Hidden in a chuck's jaw carrier, this nut clamps a top jaw with two M12 class 12.9 bolts 25 mm apart, each tightened to about 45 kN, and keeps the jaw from shifting sideways. Taking the underside of the slot's lips as datum, the slot is 14 mm wide above and 23 mm wide below, 9 mm deep with 4 mm chamfers in its lower corners, and ends in a half circle of 11.5 mm radius; the top jaw's own 14 mm slot begins about 8.5 mm up and has its floor at 12.5 mm, and the bolts end 5.5 mm below the datum. The outer bolt may come within 10.5 mm of the slot's open end, where nothing may stick out; coolant reaches the nut, and the yearly need is 1,200.

Two bolts press the shoulders up with 90 kN. The head is 22 mm wide and 46.5 mm long, so about 330 mm² bears on the lips, at 270 MPa. That calls for strong steel: 42CrMo4 bar bought hardened and tempered, then milled, tapped and blackened. No heat treatment follows to distort the threads.

The tongue is 13.97 mm wide, 0.03 mm under its slot, because it locates the top jaw sideways. It rises 12 mm, 0.5 mm short of the slot's floor, so the bolts pull the serrations together and not the tongue against the floor. Its height also gives the bolts 17.5 mm of thread.

The head is 8 mm thick, with 3.5 mm chamfers to clear the slot's corners. The inner end is round to run right up to the slot's end. The outer end stops 10.5 mm from the bolt's centre, flush with the slot's mouth at the outermost setting.

The part in CadQuery (millimetres):

```python
"""T-nut."""

import cadquery as cq

slot_w, jaw_m, jaw_bolt_pitch = 14, 12, 25
tnut_end, tnut_w, tnut_head, tnut_tongue, tnut_chamfer, tongue_play = 23, 22, 8, 12, 3.5, 0.03


def both_sides(*half):
    """A section that is symmetric about its upright."""
    return [*half, *[(-u, v) for u, v in reversed(half)]]


tongue, inner = (slot_w - tongue_play) / 2, -jaw_bolt_pitch / 2
head = [(tnut_w / 2, tnut_chamfer - tnut_head), (tnut_w / 2 - tnut_chamfer, -tnut_head)]

nut = (
    cq.Workplane("YZ", origin=(inner, 0, 0))
    .polyline(both_sides((tnut_w / 2, tnut_tongue), *head))
    .close()
    .extrude(tnut_end - inner)
)

# round, like the end of its slot
round_end = (
    cq.Workplane("XZ", origin=(inner, 0, 0))
    .polyline([(0, tnut_tongue), (tnut_w / 2, tnut_tongue), *head, (0, -tnut_head)])
    .close()
    .revolve(360, (0, 0, 0), (0, 1, 0))
)

beside_tongue = (
    cq.Workplane("XY")
    .rarray(1, 2 * tongue + tnut_w, 1, 2)
    .box(4 * tnut_end, tnut_w, tnut_tongue, centered=(True, True, False))
)

result = (
    nut.union(round_end)
    .cut(beside_tongue)
    .copyWorkplane(cq.Workplane("XY", origin=(0, 0, tnut_tongue)))
    .rarray(jaw_bolt_pitch, 1, 2, 1)
    .hole(jaw_m)
)
```
